- Needed: the large gear of the middle stage in a robot's wrist drive, 400 a year.
- Datum: the shoulder on its shaft, formed by the ends of a pinion's teeth. The gear sits above it.
- Shaft seat: 50.08 across, with a 14 mm key 3.5 proud. A bearing's inner ring begins at 29.
- Driving pinion: 14 teeth, module 2.5, shift +0.4, from −1 to 28, axis 107.5 away.
- A larger wheel turns underneath, with its top at −2, so nothing may reach below the datum.
- Torque 400 N m rated and 1,240 N m peak, both ways, in oil.
- Backlash in this mesh: 0.12. Teeth can't be ground in this shop.

1,240 N m must pass through a seat less than 29 mm long. A key that short would be crushed in time by the reversals, so the fit does the work. The bore is ground to 50.00, and the gear goes on hot over 0.08 of interference. That presses with about 150 MPa and holds close to 1.9 kN m; the key is a second line.

The centre distance gives 72 teeth, shifted by −0.4, with tips 183 across. They are 27 wide and lie within the pinion's length. Each is cut 0.1 thin, which with the pinion's 0.02 makes the backlash.

The lower face is flat, since a wheel passes 2 mm below it. On top a 66 mm hub rises 1.5 and stops 0.5 short of the bearing.

16MnCr5 gives hard flanks on a tough core. The blank is a plain disc: turned, broached, hobbed, case-hardened, bore ground.

The part in FreeCAD (millimetres):

```python
"""Axis 5 second gear. Its datum, the shoulder on the shaft, lies at z = 178."""

import math
import FreeCAD as App
import Part
from FreeCAD import Vector

MODULE, TEETH, SHIFT = 2.5, 72, -0.4
LOW, HIGH = 178, 205
BACKLASH = 0.1  # off each tooth
PINION_5A_HIGH = 206
KEY_5 = (14, 9, 22)
KEY_DEPTH = 5.5  # how deep the key lies in the shaft
SEAT_5B = 50
HUB_D = 66
TIP_D = MODULE * (TEETH + 2 + 2 * SHIFT)
ROOT_D = TIP_D - 4.5 * MODULE
CONE_5_HIGH = PINION_5A_HIGH + 1
TOP = CONE_5_HIGH - 0.5


def polar(radius, angle):
    return Vector(radius * math.cos(math.radians(angle)), radius * math.sin(math.radians(angle)), LOW)


def turned(profile):
    """A profile of (radius, level) corners revolved about z."""
    points = [Vector(r, 0, z) for r, z in profile]
    face = Part.Face(Part.makePolygon(points + points[:1]))
    return face.revolve(Vector(0, 0, 0), Vector(0, 0, 1), 360)


def flank(radius):
    """Half the angle that a tooth spans at that radius."""
    pressure = math.radians(20)
    base = MODULE * TEETH / 2 * math.cos(pressure)
    here = math.acos(min(base / radius, 1))
    thick = math.pi / 2 + 2 * SHIFT * math.tan(pressure) - BACKLASH / MODULE
    return math.degrees(thick / TEETH + math.tan(pressure) - pressure - math.tan(here) + here)


def spline(points):
    curve = Part.BSplineCurve()
    curve.interpolate(points)
    return curve.toShape()


def toothed():
    """The outline of an involute gear, with a tooth on +x."""
    root, tip = ROOT_D / 2, TIP_D / 2
    radii = [root + (tip - root) * t for t in (0, 0.2, 0.45, 0.72, 1)]
    edges, step, foot = [], 360 / TEETH, flank(root)
    for k in range(TEETH):
        up, down = ([polar(r, k * step + side * flank(r)) for r in radii] for side in (-1, 1))
        edges += [
            spline(up),
            Part.Arc(up[-1], polar(tip, k * step), down[-1]).toShape(),
            spline(down[::-1]),
            Part.Arc(down[0], polar(root, (k + 0.5) * step), polar(root, (k + 1) * step - foot)).toShape(),
        ]
    return Part.Face(Part.Wire(edges))


gear = toothed().extrude(Vector(0, 0, HIGH - LOW))

# hub, with a chamfer of 0.4 at its end
hub_r = HUB_D / 2
hub = turned([(0, HIGH), (hub_r, HIGH), (hub_r, TOP - 0.4), (hub_r - 0.4, TOP), (0, TOP)])

# bore, with a chamfer of 0.5 at each end
bore_r = SEAT_5B / 2
bore = turned([(0, LOW), (bore_r + 0.5, LOW), (bore_r, LOW + 0.5), (bore_r, TOP - 0.5), (bore_r + 0.5, TOP), (0, TOP)])

# keyway on +x; it clears the top of the key by 0.3
key_out = bore_r + KEY_5[1] - KEY_DEPTH + 0.3
keyway = Part.makeBox(key_out, KEY_5[0], TOP - LOW, Vector(0, -KEY_5[0] / 2, LOW))

result = gear.fuse(hub).removeSplitter().cut(bore.fuse(keyway)).removeSplitter()
Part.show(result)
```
